- Seals a small cable cap on the flat top of a motor against splashes, at 72 °C.
- Datum: the line through the cap's two screws, and the centre line along the motor.
- Cap's underside: from 15 ahead to 15 behind, 31 wide, with a rim 1.6 wide. Its front corners are cut 2.5 along by 3 across, its rear corners 4.5 by 9.
- Two round feet on the cap, 5.5 across and 0.6 high, stand on the metal at 11.5 either side. The screws pass through them into blind threads.
- A cross wall of the cap presses down from 7.4 to 5.4 ahead. The sealed room lies behind it.
- Openings to leave free: a plug window 10 wide, from 0.1 ahead to 5.9 behind; a round earth lug, 5.2 across and 0.6 thick, centred 9 behind and 5.2 to one side, with a spring washer 6.2 across on top of it.
- 12,000 a year.

The cap's feet set the squeezed height at 0.6 mm, so I choose 0.8 mm nitrile sheet, which gives 25%. It is of 40 Shore A, soft enough for the two screws to bring the feet down. A flat shape like this takes one stroke of a steel-rule die.

The screw threads are blind, so the screws can stay outside the seal. The gasket is notched in from each side round the feet, with 0.15 mm of play, and needs no small closed holes.

What remains is a band round the room, and I keep it at least 3.1 mm wide, except at its rear end. That sets the window: 11 mm wide between the notches, enough for the plug, and 17.8 mm wide behind them, where the earth lug reaches 7.8 mm from the centre line. Its front edge lies just behind the cross wall, so the wall presses on full rubber. Ahead of the wall the sheet runs on to the cap's front edge.

The rear end gives way to the earth lug's spring washer, which reaches 3.1 mm from its centre. With a band of 3.1 mm there too, the window's slanting rear corner passes at 2.75 mm, so the washer laps it by 0.35 mm and nips the rubber. I therefore set the window's rear edge and both its rear slants 0.8 mm further back. The washer clears the rubber by 0.38 mm, and the band there is still at least 2.3 mm wide, under a cap rim of 1.6 mm.

CAD program (FreeCAD, mm):

```python
"""Power gasket. x runs rearward from the cap's front edge, so the line through the screws is at x = 15; z is up."""

import math

import FreeCAD as App
import Part
from FreeCAD import Vector

GASKET_T = 0.8
POWER_CAP_L = 30
POWER_BASE_HALF = 15.5
POWER_BASE_FRONT, POWER_BASE_REAR = (2.5, 3), (4.5, 9)  # cut corners: along, across
HOOD_FOOT = (23.5, 12)
POWER_SCREW_AT = (15, 11.5)
POWER_FOOT_D = 5.5
POWER_WALL = (7.6, 9.6)
GASKET_WEB = 3.1
GASKET_REAR_WEB = 2.3  # narrower, so that the window clears the earth lug's spring washer


def mirrored(points):
    """A corner list below the x axis, and its image above."""
    return [*points, *[(x, -y, r) for x, y, r in reversed(points)]]


def rounded(corners):
    """A face from corners (x, y, radius)."""
    spots = [Vector(x, y, 0) for x, y, _ in corners]
    arcs = []
    for i, (_, _, radius) in enumerate(corners):
        spot = spots[i]
        back = (spots[i - 1] - spot).normalize()
        ahead = (spots[(i + 1) % len(spots)] - spot).normalize()
        half = back.getAngle(ahead) / 2
        reach = radius / math.tan(half)  # from the corner to the ends of its arc
        middle = spot + (back + ahead).normalize() * (radius / math.sin(half) - radius)
        arcs.append((spot + back * reach, middle, spot + ahead * reach))
    edges = []
    for i, (start, middle, end) in enumerate(arcs):
        edges.append(Part.Arc(start, middle, end).toShape())
        edges.append(Part.LineSegment(end, arcs[(i + 1) % len(arcs)][0]).toShape())
    return Part.Face(Part.Wire(edges))


def power_base_corners(inset=0):
    (front_x, front_y), (rear_x, rear_y), w = POWER_BASE_FRONT, POWER_BASE_REAR, POWER_BASE_HALF
    return mirrored([(inset, front_y - w + inset / 3, 0.5), (front_x + inset / 2, inset - w, 0.5),
                     (POWER_CAP_L - rear_x - 0.6 * inset, inset - w, 2), (POWER_CAP_L - inset, rear_y - w + inset / 4, 0.5)])


def power_gasket_corners():
    """The outline, notched round the cap's feet, and the window."""
    (x, y), r, w, web = POWER_SCREW_AT, POWER_FOOT_D / 2 + 0.15, POWER_BASE_HALF, GASKET_WEB
    plan, waist, wide = power_base_corners(), y - r - web, HOOD_FOOT[1] - web
    outline = [*plan[:2], (x - r, -w, 0.5), (x - r, r - y, r - 0.1), (x + r, r - y, r - 0.1), (x + r, -w, 0.5), *plan[2:4]]
    window = [(POWER_WALL[1] + 0.2, -waist, 1), (x + 4, -waist, 2), (x + 6.2, -wide, 1), (x + 11.1, -wide, 1), (POWER_CAP_L - GASKET_REAR_WEB, -waist, 1)]
    return mirrored(outline), mirrored(window)


outline, window = power_gasket_corners()
gasket = rounded(outline).extrude(Vector(0, 0, GASKET_T))
gasket = gasket.cut(rounded(window).extrude(Vector(0, 0, GASKET_T)))

result = gasket
Part.show(result)
```
